This cover closes an oval gripper cylinder, 49 x 40 mm, under up to 6.5 bar. Its seat is the datum. It lies in a recess 55 mm long, open at front and back over the 50 mm body width, and an adapter plate passes 5.5 mm above the seat. Round bosses at the recess's corners, centred 33 mm along and 19 mm across, have radii of 6.5 mm at the front right and 8 mm at the rear left, and blend into the recess's ends with a 4.2 mm radius.

The piston's crown, with 18 mm end radii, rises to 2.7 mm above the seat; its shoulder must be stopped 3.5 mm below. Air comes up a 3 mm hole 23.4 mm left and 15 mm forward of the centre and must reach the space above the piston. A like hole 23.4 mm to the right feeds the piston's other side, and the cover must shut it. Round each hole an O-ring lies in the body, in a seat 6.4 mm across, and needs a flat face above it. The body has M4 threads at 16.8 and 20.2 mm from the centre lines. Two switch grooves at the front centre stay open upward. 1,500 a year.

The pressure pushes with 1,617 mm² x 0.65 MPa = 1,050 N, and there are only 5.5 mm of height. I mill the cover from 7075-T6, 5.3 mm thick, and hard anodise it.

A hollow spigot reaches 3.5 mm into the bore. It carries the O-ring, and its edge is the piston's stop. The hollow goes 3 mm above the seat, which clears the crown by 0.3 mm and leaves a 2.3 mm roof. A clamped oval of that size sees about 45 MPa at its edge, so the corner gets a 0.76 mm fillet.

Air rises into a cross hole drilled from the cover's end, which runs on past the fillet into the hollow; a pressed ball shuts its outer end. The hole leaves 1.2 mm of roof there, the weakest spot, and only 0.9 mm of wall beside the front left screw's notch, so the drill must not wander.

The unequal cut-outs for the bosses let the cover seat one way only. Notches sink the low-head screws below the top, and another keeps the switch grooves open.

The model, in OpenSCAD:

```openscad
// Cylinder cover.

$fn = 96;
eps = 0.01;

SIDES = [1, -1];
LEAD_IN = 0.4;
DRILL_POINT = 140;

function four(x, y) = [[x, y], [-x, y], [-x, -y], [x, -y]];

WIDTH = 50;
SEAT_Z = 49.5;
RECESS_LENGTH = 55;
MOUNT_X = 33;
MOUNT_Y = 19;
SLEEVE_HOLES = [for (s = SIDES) [s * MOUNT_X, -s * MOUNT_Y]];
BOSS_RADII = [6.5, 8];
BOSS_BLEND = 4.2;
PISTON_STROKE = 14;
OVAL_X = 4.5;
BORE_R = 20;
COLLAR_Z = 30;
RIM_HEIGHT = 5.8;
CUP_DEPTH = 3.8;
PISTON_Z = COLLAR_Z + PISTON_STROKE - CUP_DEPTH;
COVER_GAP = 0.2;
COVER_THICK = 5.3;
COVER_LENGTH = RECESS_LENGTH - 2 * COVER_GAP;
COVER_WIDTH = WIDTH - 2 * COVER_GAP;
COVER_SCREWS = four(16.8, 20.2);
COVER_HOLE = 4.5;
NOTCH_WIDTH = 7.5;
NOTCH_FLOOR = 2.1;
HEAD_SEAT = 1.7;
CABLE_NOTCH_LENGTH = 14.2;
CABLE_NOTCH_R = 5;
CABLE_NOTCH_Y = -25.7;
SPIGOT_R = 19.95;
HOLLOW_R = 18.3;
HOLLOW_TOP = 3;
HOLLOW_FILLET = 0.76;
SPIGOT_LENGTH = SEAT_Z - PISTON_Z - RIM_HEIGHT;
SPIGOT_ROOT_R = 19.2;
SPIGOT_GROOVE_WIDTH = 1.4;
SPIGOT_GROOVE_Z = -1.7;
AIR_D = 3;
TRANSFER_X = 23.4;
TRANSFER_Y = -15;
COVER_RISER_DEPTH = 3.6;
COVER_AIR_Y = -14.1;
COVER_AIR_Z = COVER_THICK / 2;
COVER_AIR_DEPTH = 17;
COVER_AIR_D = 2.93;

function point_length(d) = d / 2 / tan(DRILL_POINT / 2);

// Blind hole down from z = 0 that ends in the drill's point.
module drill(d, depth) {
    rotate_extrude()
        polygon([
            [0, eps],
            [d / 2, eps],
            [d / 2, -depth],
            [0, -depth - point_length(d)]
        ]);
}

// Sweeps a round child between the two centres of the oval.
module stretch() {
    hull()
        for (s = SIDES)
            translate([s * OVAL_X, 0, 0]) children();
}

// The recess between its ends and bosses, less a gap.
module recess_outline(gap, width) {
    blend = BOSS_BLEND - gap;
    intersection() {
        offset(r = blend) offset(delta = -blend)
            difference() {
                square([RECESS_LENGTH - 2 * gap, 2 * WIDTH], center = true);
                for (i = [0, 1])
                    translate(SLEEVE_HOLES[i]) circle(BOSS_RADII[i] + gap);
            }
        square([2 * RECESS_LENGTH, width], center = true);
    }
}

// Hollow spigot with its seal groove
module spigot() {
    difference() {
        stretch() {
            translate([0, 0, -SPIGOT_LENGTH])
                cylinder(r1 = SPIGOT_R - LEAD_IN, r2 = SPIGOT_R, h = LEAD_IN);
            translate([0, 0, -SPIGOT_LENGTH + LEAD_IN])
                cylinder(r = SPIGOT_R, h = SPIGOT_LENGTH - LEAD_IN + eps);
        }
        translate([0, 0, SPIGOT_GROOVE_Z - SPIGOT_GROOVE_WIDTH / 2])
            linear_extrude(SPIGOT_GROOVE_WIDTH)
                difference() {
                    stretch() circle(BORE_R);
                    stretch() circle(SPIGOT_ROOT_R);
                }
    }
}

module hollow() {
    bottom = -SPIGOT_LENGTH - eps;
    stretch()
        rotate_extrude()
            hull() {
                translate([0, bottom])
                    square([HOLLOW_R, HOLLOW_TOP - HOLLOW_FILLET - bottom]);
                translate([0, bottom])
                    square([HOLLOW_R - HOLLOW_FILLET, HOLLOW_TOP - bottom]);
                translate([HOLLOW_R - HOLLOW_FILLET, HOLLOW_TOP - HOLLOW_FILLET])
                    circle(HOLLOW_FILLET);
            }
}

// Notches for the screw heads, and one over the switch slots
module notches() {
    for (p = COVER_SCREWS) {
        translate([p[0], p[1], NOTCH_FLOOR])
            linear_extrude(COVER_THICK)
                hull() {
                    circle(d = NOTCH_WIDTH);
                    translate([0, sign(p[1]) * (WIDTH - 2 * abs(p[1]))])
                        circle(d = NOTCH_WIDTH);
                }
        translate([p[0], p[1], HEAD_SEAT])
            cylinder(d = NOTCH_WIDTH, h = NOTCH_FLOOR - HEAD_SEAT + eps);
        translate([p[0], p[1], -eps])
            cylinder(d = COVER_HOLE, h = NOTCH_FLOOR + 2 * eps);
    }
    translate([0, CABLE_NOTCH_Y, -eps])
        linear_extrude(COVER_THICK + 2 * eps)
            hull()
                for (s = SIDES)
                    translate([s * (CABLE_NOTCH_LENGTH / 2 - CABLE_NOTCH_R), 0])
                        circle(CABLE_NOTCH_R);
}

// Air to the top of the piston: a riser, and a cross hole from the cover's end that runs on past the hollow's fillet
module air() {
    translate([-TRANSFER_X, TRANSFER_Y, 0])
        rotate([180, 0, 0])
            drill(AIR_D, COVER_RISER_DEPTH);
    translate([-COVER_LENGTH / 2, COVER_AIR_Y, COVER_AIR_Z])
        rotate([0, -90, 0])
            drill(COVER_AIR_D, COVER_AIR_DEPTH);
}

difference() {
    union() {
        linear_extrude(COVER_THICK) recess_outline(COVER_GAP, COVER_WIDTH);
        spigot();
    }
    hollow();
    notches();
    air();
}
```
